Two M5 x 0.8 air ports on a small cylinder must stay free of dirt from our test bench until the customer connects the air.
- The thread's crests are 4.2 mm across, and the thread is 5.2 mm deep. The mouth is countersunk to 5.2 mm in a flat 8.4 mm wide.
- The closure goes in and comes out by hand, without turning, and must leave nothing in the port.
- It must not mark the flat, on which the fitting seals later.
- It holds no pressure, and is thrown away after use.
- It may stand up to 3 mm above the flat.
- We use 10,000 a year.

A throwaway closure that pushes into a thread should be soft and cheap, so it is moulded in LDPE, which is too soft to mark the flat.

The shank is 3 mm long and tapers from 4.4 mm under the flange to 4.1 mm at the tip. The tip enters the 4.2 mm crests freely. Only the upper 2 mm wedges, by up to 0.2 mm across, so the plug grips about two crests, which keeps the pull light. The shank is hollow, 2.4 to 2.5 mm inside, which lets it give and keeps the walls between 0.8 and 1.0 mm.

The flange, 5.6 mm across and 2.4 thick, covers the 5.2 mm countersink. It lies on the flat, so fingers can't get under it and must hold it by its rim, which is straight for 2.1 mm below the rounded edge. A flange 0.8 mm thick would leave only 0.5 mm of straight rim, too little to hold, and the small pip on top is only 0.4 mm high. With the pip, the plug stands 2.8 mm above the flat, within the 3 mm allowed. The force to pull it is to be tested.

The part in FreeCAD (millimetres):

```python
"""Port plug. The flange's underside is z = 0; the hollow shank points to -z."""

import FreeCAD as App
import Part
from FreeCAD import Vector

PORT_D, PORT_PITCH = 5, 0.8  # M5 x 0.8, for fittings that seal on the flat around the port
PORT_CORE_D = PORT_D - PORT_PITCH
PLUG_FLANGE_D, PLUG_FLANGE_T = 5.6, 2.4  # fingers pull the plug by the flange's rim
PLUG_PIP_D, PLUG_PIP_H = 2.4, 0.4
PLUG_EDGE_R = 0.3
PLUG_ROOT_D = PORT_CORE_D + 0.2  # the taper wedges into the crests of the M5 port, which are 4.2 across
PLUG_TIP_D, PLUG_L = PORT_CORE_D - 0.1, 3  # it grips two crests only, which keeps the pull light
PLUG_HOLLOW_D, PLUG_MOUTH_D = 2.4, 2.5


def circles(part, d, *heights):
    """The circular edges of this diameter at these heights."""
    return [e for e in part.Edges if isinstance(e.Curve, Part.Circle)
            and abs(2 * e.Curve.Radius - d) < 1e-4 and any(abs(e.Curve.Center.z - z) < 1e-4 for z in heights)]


profile = [(0, 0), (PLUG_HOLLOW_D / 2, 0), (PLUG_MOUTH_D / 2, -PLUG_L),
           (PLUG_TIP_D / 2, -PLUG_L), (PLUG_ROOT_D / 2, 0), (PLUG_FLANGE_D / 2, 0),
           (PLUG_FLANGE_D / 2, PLUG_FLANGE_T), (PLUG_PIP_D / 2, PLUG_FLANGE_T),
           (PLUG_PIP_D / 2, PLUG_FLANGE_T + PLUG_PIP_H), (0, PLUG_FLANGE_T + PLUG_PIP_H), (0, 0)]
face = Part.Face(Part.makePolygon([Vector(x, 0, z) for x, z in profile]))
plug = face.revolve(Vector(0, 0, 0), Vector(0, 0, 1), 360)
plug = plug.makeFillet(PLUG_EDGE_R, circles(plug, PLUG_FLANGE_D, PLUG_FLANGE_T)
                       + circles(plug, PLUG_PIP_D, PLUG_FLANGE_T + PLUG_PIP_H))

result = plug
Part.show(result)
```
